Design the dark square of a wooden chessboard for living rooms.

- The squares lie edge to edge at a pitch of 48 mm both ways, on a flat 18 mm plywood panel that supports their whole underside.
- The light squares beside it, and a balancing layer under the panel, will be made to this part's thickness.
- The light squares carry an ornament of fine stripes; the dark ones should be a calm ground for it.
- A hand may lean on one square with 200 N.
- Timber moisture swings by about 4 points a year. The field must neither grow nor open its joints.
- A later refinishing takes 0.5 mm off the top.
- 32 to a board, 1,920 a year.

Walnut is dark right through, so refinishing does not change its colour, and its face grain is quiet next to stripes.

Left free, a walnut tile would move by 48 x 1.1% = 0.5 mm across the grain in a year, or about 2 mm over the four dark squares in a line across the board. The panel has to prevent that, so the tile is thin and glued all over: 3 mm, which leaves 2.5 mm after refinishing. Strength does not set the thickness, since the panel backs every point of the tile.

The outline is a plain 48 mm square with sharp corners, because any rounding would show as a hole where four tiles meet. The grain runs parallel to one side, so that all tiles can be laid the same way.

Tiles are crosscut against a stop from one planed and resawn strip. They are sawn at 3.3 mm and sanded level once glued.

The model, in CadQuery:

```python
"""Dark tile. Face-grain walnut, grain along x."""

import cadquery as cq

SQUARE = 48                 # suits a king with a base of 36 to 38
TILE_T = 3                  # thin, so that the backer holds the walnut still

result = cq.Workplane("XY").rect(SQUARE, SQUARE).extrude(TILE_T)
```
